A column beside a treadmill holds up a patient by a rope that drops well behind it. This part lies on the floor under the column and keeps it from tipping. Distances are rearward from the column's middle; sideways ones are outward from it.

- Column foot: four M12 threads, ±105 mm along and ±30 mm across, 40 mm above the floor. The bolts come from below, through two 10 mm bars inside this part.
- The rope drops at 1,120 mm with up to 1,472 N, which puts 1,650 N m on the column's foot.
- An end plate, 10 mm thick, closes the front and meets a cabinet 150 mm ahead of the column.
- A 70 mm cover strip lies on top, its middle 56 mm outward, with M4 screws in two rows 42 mm apart, every 232 mm from 383 to 1,775 mm.
- Therapists step over it. The treadmill begins 80 mm inward, but its handrail posts reach over this part, to 40 mm inward. They sink with the deck to 92 mm above the floor, and toes need a gap of 50 mm under them.
- 60 a year.

The beam has to reach well past the rope, yet stay low enough to step over. A 160 x 40 x 3 rectangular tube in S235, 1,935 mm long, ends 675 mm behind the rope's drop. Its height puts the column's foot at 40 mm, and its inner edge stays 61 mm from the column's middle. The lowered posts stay 52 mm above it, so a taller tube would trap toes.

Bending is worst at the column's rear bolts. With the holes taken off and no credit for the inner bars, 1,650 N m gives about 130 MPa, a little over half of yield.

The top wall has 13.5 mm holes for the M12 bolts. Holes of 22 mm below them let the screw heads and the key in, so nothing stands out under the beam. Two 14 mm holes take plug welds that hold the bars. Fourteen 6 mm holes take rivet nuts for the strip, as a 3 mm wall is thin for threads. The tube is sawn and drilled in a jig.

The part in CadQuery (millimetres):

```python
"""Floor beam right. z runs ahead, x outward and y down, from the tube's middle line. The column's middle is at x = -19, z = 2045."""

import cadquery as cq

CLEAR = {3: 3.4, 4: 4.5, 5: 5.5, 6: 6.6, 8: 9, 10: 11, 12: 13.5}  # ISO 273 medium
RIVET_HOLE = {4: 6, 5: 7, 8: 11}
BEAM_X, BEAM_W, BEAM_H, BEAM_T, BEAM_Y = 525, 160, 40, 3, (250, 2185)
STRIP_X, STRIP_Y, STRIP_SCREWS = 562, 966, [(x, 232 * k) for x in (-21, 21) for k in range(-3, 4)]
COLUMN_X = 506
COLUMN_Y = 2045
COLUMN_BOLTS = [(x, y) for x in (-30, 30) for y in (-105, 105)]


def about(centre, spots):
    return [(centre[0] + x, centre[1] + y) for x, y in spots]


def rounded_bar(w, h, r, z0, z1):
    return cq.Workplane("XY", origin=(0, 0, z0)).rect(w, h).extrude(z1 - z0).edges("|Z").fillet(r)


def box_tube(w, h, wall, z0, z1):
    inside = rounded_bar(w - 2 * wall, h - 2 * wall, wall, z0, z1)
    return rounded_bar(w, h, 2 * wall, z0, z1).cut(inside)


def drills(d, spots, y, depth):
    return cq.Workplane("XZ", origin=(0, y, 0)).pushPoints(spots).circle(d / 2).extrude(depth)


bolts = about((COLUMN_X - BEAM_X, COLUMN_Y), COLUMN_BOLTS)
plugs = [(COLUMN_X - BEAM_X, y) for _, y in bolts[:2]]
rivets = about((STRIP_X - BEAM_X, STRIP_Y), STRIP_SCREWS)

result = (
    box_tube(BEAM_W, BEAM_H, BEAM_T, *BEAM_Y)
    .cut(drills(CLEAR[12], bolts, -BEAM_H / 2, -BEAM_T))
    .cut(drills(22, bolts, BEAM_H / 2, BEAM_T))
    .cut(drills(14, plugs, -BEAM_H / 2, -BEAM_T))  # plug welds on the bolt bars
    .cut(drills(RIVET_HOLE[4], rivets, -BEAM_H / 2, -BEAM_T))
)
```
